The door of a large vacuum chamber hangs between two box-shaped steel arms. Two upright walls in each arm bring the door's load down to a sliding shoe underneath.

- Each wall fits between floor and roof plates 375 mm apart, and between two cross plates 933 mm apart. All are 12 to 25 mm thick, in S355.
- The two walls of an arm stand 178 mm apart between their middles.
- A bearing pedestal stands on the roof, its middle 245 mm from the end of the walls where the arm joins the frame. The load acts 39 mm from the inner wall, toward the outer one.
- The shoe, 200 mm across, lies below at the same 245 mm, its middle 24 mm from the inner wall.
- Load: 61 kN from half of 12.5 t (estimate: the door and half of the laden table it tows), plus 71 kN if a tilting cylinder pulls fully: 132 kN.
- Indoors. Yearly need: four.

Only the thickness is open here, since the box around it sets the outline of 933 x 375 mm. Buckling decides it.

The shoe lies under the inner wall and doesn't reach the outer one, so I let the inner wall take all 132 kN. It stands over a chord of 194 mm of the shoe. At 12 mm thickness that is 132 000 / (194 x 12) = 57 MPa. A strip 375 high, hinged at both ends, buckles at π² x 200 000 x 12² / (12 x 375²) = 168 MPa, three times as much. A 6 mm wall would see 113 MPa and buckle at 42.

So 12 mm needs no stiffeners, and the wall stays a plain rectangle without holes. The outer wall carries less, but it gets the same plate, and one cut part serves all four places.

S355 welds readily to the plates around it. The wall is laser-cut and painted with the frame.

The part in build123d (millimetres):

```python
"""Arm web, drawn lying flat: x runs along the arm from the end at the frame, x = -595, and y runs up from the floor plate. Pedestal and shoe have their middle at x = -350."""

from build123d import *

PLATE_T = 20
WEB_T = 12
UPPER_Z = (785, 1200)
UPPER_H = UPPER_Z[1] - UPPER_Z[0] - 2 * PLATE_T
ARM_Y = (-640, 350)
CROSS_WEB_T = 25
STEEL = "structural steel S355"
YELLOW = "#e0c22a paint"
Z = Vector(0, 0, 1)
PIECES = {}


def listed(entry):
    def note(make):
        folder = make.__name__.removeprefix("make_")
        PIECES[folder.replace("_", " ").capitalize()] = entry if "bought" in entry else {"folder": folder, **entry}
        return make

    return note


def made(material, finish, **more):
    return listed({"material": material, "finish": finish, **more})


def rect(x0, x1, y0, y1, *r):
    return [(x0, y0, *r), (x1, y0, *r), (x1, y1, *r), (x0, y1, *r)]


def outline(points, cuts=(), holes=()):
    """A sketch through corners (x, y), (x, y, radius) or (x, y, -chamfer), less cut-outs and holes (x, y, d)."""
    with BuildSketch() as sketch:
        Polygon(*[p[:2] for p in points], align=None)
        for x, y, r in (p for p in points if len(p) == 3):
            (fillet if r > 0 else chamfer)(sketch.vertices().sort_by_distance((x, y, 0))[0], abs(r))
        if cuts:
            add([outline(cut) for cut in cuts], mode=Mode.SUBTRACT)
        for d in {h[2] for h in holes}:
            with Locations(*[h[:2] for h in holes if h[2] == d]):
                Circle(d / 2, mode=Mode.SUBTRACT)
    return sketch.sketch


def pad(points, z0, z1, cuts=(), holes=(), mode=Mode.ADD):
    extrude(Pos(0, 0, z0) * outline(points, cuts, holes), amount=z1 - z0, dir=Z, mode=mode)


def plate(points, t, cuts=(), holes=()):
    with BuildPart() as piece:
        pad(points, 0, t, cuts, holes)
    return piece.part


ARM_INSET = 20


@made(STEEL, YELLOW)
def make_arm_web():
    return plate(rect(ARM_Y[0] + ARM_INSET + CROSS_WEB_T, ARM_Y[1] - WEB_T, 0, UPPER_H), WEB_T)


result = make_arm_web()
```
